Between the end tines of an excavator's root rake stand shorter ones, held only by the lower cross tube. Design one of these.

Datum: the tube's axis, with the rake upright and its front toward the cab.
- The tube is 100 mm square with 15 mm corners, may be 1% oversize, and its top leans back 26°. The tine is offered up from below and welded on with 8 mm fillets.
- A cover plate lies on the tube's front face, down to 30 mm above the tube's middle. Leave room for its weld.
- A hard pad, 80 mm long and 16 mm thick, sits on the tine's front edge at 38° to the ground. Its upper end is 168 mm forward and 147 mm below; its lower edge is 233 mm forward and 193 mm below.
- Loads at that edge: 35 kN rearward, or 15 kN downward when lifting a root.
- Abrasive, wet ground.
- Yearly need: 450.

Everything this tine meets has to pass into one tube, so I fork it round the tube instead of butting it underneath. The rearward load makes 35 kN × 193 mm = 6.8 kNm about the tube's axis. Taken as a pair of forces on the tube's front and back, that is 68 kN along each prong. The front prong, about 15.5 × 16 mm at its root, then sees some 270 MPa before any concentration. With stones as well, that calls for 450 HB quenched plate.

The piece is laser cut from 16 mm plate. Its notch is 101.5 mm wide, so it passes a tube 1% oversize, and it seats on the tube's underside. The prongs end 15 mm above the tube's middle, which leaves 15 mm below the cover plate for welding.

Below the tube the tine curves forward and tapers to a 62 mm flat for the pad, with a 13 mm step behind the pad's upper end.

The part in CadQuery (millimetres):

```python
"""Inner tine. The lower end of the tine profile, forked round the lower tube.

The plate lies flat: x runs toward the back of the rake, y upward and z through the thickness.
The brief's datum, the lower tube's axis, is at x = -111.8, y = 192.9. The shield is the cover plate.
"""

import math

import cadquery as cq

PLATE_T = 16                    # the tine's thickness
NOTCH_PLAY = 1.5                # where a plate straddles a tube, which may be 1% oversize
TUBE, TUBE_R = 100, 15
TOP_TUBE_Z = 775
LOWER_TILT = 26
SHIELD_HEAD, SHIELD_FACET, SHIELD_FOOT = 189, 40, 91
SHIELD_BENDS = 7
SHIELD_BEND = LOWER_TILT / SHIELD_BENDS
SHIELD_LAP = 20                 # on each tube
TINE_H, TINE_DEPTH = 842, 145
FRONT_CURVE_Z, BACK_CURVE_Z = 602, 562
BACK_KNEE, BACK_HEEL = (-22, 192), (-203, 18)
SEAT_TOP, SEAT_ANGLE = (-279, 47), 38
SEAT_L, SEAT_STEP = 62, 13
NOSE_H, NOSE_R = 6, 4           # ends above the pad's lower edge; drawn without the weld round it
HORN_H, HORN_R = 15, 8          # above the lower tube's middle


def way(angle):
    return cq.Vector(math.cos(math.radians(angle)), math.sin(math.radians(angle)))


def round_corners(body, radius, *corners):
    edges = [
        body.edges(cq.selectors.NearestToPointSelector((corner.x, corner.y, PLATE_T / 2))).val()
        for corner in corners
    ]
    return body.newObject(edges).fillet(radius)


shield_line = [cq.Vector(-TUBE / 2, TOP_TUBE_Z - TUBE / 2 + SHIELD_LAP)]
for i, length in enumerate([SHIELD_HEAD, *[SHIELD_FACET] * (SHIELD_BENDS - 1), SHIELD_FOOT]):
    shield_line.append(shield_line[-1] + way(-90 - i * SHIELD_BEND) * length)
lower_back, lower_up = way(-LOWER_TILT), way(90 - LOWER_TILT)
lower_axis = shield_line[-1] + lower_back * (TUBE / 2) - lower_up * (TUBE / 2 - SHIELD_LAP)
seat_down, seat_out = way(180 + SEAT_ANGLE), way(90 + SEAT_ANGLE)
seat_top = cq.Vector(SEAT_TOP)

front, back = -TINE_DEPTH / 2, TINE_DEPTH / 2
step = seat_top + seat_out * SEAT_STEP
seat_end = seat_top + seat_down * SEAT_L
nose = seat_end - seat_out * NOSE_H
front_curve = cq.Edge.makeTangentArc(cq.Vector(front, FRONT_CURVE_Z), cq.Vector(0, -1), step)

tine = (
    cq.Workplane("XY")
    .moveTo(front, FRONT_CURVE_Z)
    .lineTo(front, TINE_H)
    .lineTo(back, TINE_H)
    .lineTo(back, BACK_CURVE_Z)
    .tangentArcPoint(BACK_KNEE, relative=False)
    .tangentArcPoint(BACK_HEEL, relative=False)
    .lineTo(nose.x, nose.y)
    .lineTo(seat_end.x, seat_end.y)
    .lineTo(seat_top.x, seat_top.y)
    .lineTo(step.x, step.y)
    .threePointArc(front_curve.positionAt(0.5), (front, FRONT_CURVE_Z))
    .close()
    .extrude(PLATE_T)
)
tine = round_corners(tine, NOSE_R, nose)

notch = TUBE + NOTCH_PLAY
horn_top = lower_axis + lower_up * HORN_H
lower_plane = cq.Plane(origin=lower_axis, xDir=lower_back, normal=(0, 0, 1))
above_horns = (
    cq.Workplane(lower_plane)
    .center(0, HORN_H)
    .box(2 * TINE_H, TINE_H, PLATE_T, centered=(True, False, False))
)
tube_notch = (
    cq.Workplane(lower_plane)
    .center(0, NOTCH_PLAY / 2)
    .box(notch, notch, PLATE_T, centered=(True, True, False))
    .edges("|Z")
    .fillet(TUBE_R)
)
tine = tine.cut(above_horns).cut(tube_notch)
tine = round_corners(tine, HORN_R, *[horn_top + lower_back * (side * TINE_DEPTH / 2) for side in (-1, 1)])

result = tine
```
